The frame of a two-pedal home stepper needs a member that joins its upright post to its rear floor tube. The post is a vertical round tube of 60 mm. The rear tube is a horizontal round tube of 38 mm, with its axis 288 mm behind the post's. The member starts on the rear tube's axis and rises toward the post at 25 degrees. A user of 100 kg makes the rear tube push up with 650 N, and with 980 N in the overload test, which must leave no set. The push can act 88 mm to one side. Pedals swing past on both sides, so it has to stay within 35 mm of the middle plane. Indoor use; 60,000 a year.

The worst place is the joint with the post, 258 mm from the rear tube's axis. There 650 N gives 168 N m and the overload 253 N m. Bending is upright, so I stand a rectangular tube on edge: 25 x 38 x 2 in S235 has a section modulus of 2,300 mm³ and sees 73 MPa, or 110 in overload. Being closed, it takes the twist of a one-sided push at 17 MPa.

The piece is sawn from stock box tube, then milled at both ends and welded. The front notch follows the upright 60 mm post, cut at the spine's 25 degree slope, so that all four walls meet it. The rear notch fits the 38 mm tube. As the spine is exactly as deep as that tube, its lips would run out to nothing at the tube's axis. I stop them 6 mm short, where they are still about 1 mm thick and can be welded.

The model, in FreeCAD:

```python
"""Spine. Origin on the axis of the rear tube; notched for that tube and for the post.
Drawn level, with its front toward -Y, so the post leans here; in the frame the spine is turned to rise forward at 25 degrees."""

import FreeCAD as App
import Part
from FreeCAD import Vector

TUBE_D = 38
WHEELBASE = 288
POST_D = 60
POST_TOP = 172
SPINE_W, SPINE_H, SPINE_SLOPE, SPINE_SHORT = 25, 38, 25, 6
BOX_WALL, BOX_R = 2, 2.5  # wall and outer corner radius of the box tube


def rounded_bar(w, h, r, start, end):
    bar = Part.makeBox(w, end - start, h, Vector(-w / 2, start, -h / 2))
    long_edges = [e for e in bar.Edges if abs(e.tangentAt(e.FirstParameter).y) > 0.99]
    return bar.makeFillet(r, long_edges)


def box_tube(w, h, start, end):
    outer = rounded_bar(w, h, BOX_R, start, end)
    inner = rounded_bar(
        w - 2 * BOX_WALL, h - 2 * BOX_WALL, BOX_R - BOX_WALL, start, end
    )
    return outer.cut(inner)


rear_tube = Part.makeCylinder(
    TUBE_D / 2, 2 * SPINE_W, Vector(-SPINE_W, 0, 0), Vector(1, 0, 0)
)
post = Part.makeCylinder(POST_D / 2, POST_TOP, Vector(0, -WHEELBASE, 0))
post.rotate(Vector(0, 0, 0), Vector(1, 0, 0), SPINE_SLOPE)

spine = (
    box_tube(SPINE_W, SPINE_H, -WHEELBASE - 10, -SPINE_SHORT)
    .cut(rear_tube)
    .cut(post)
)

result = spine
Part.show(result)
```
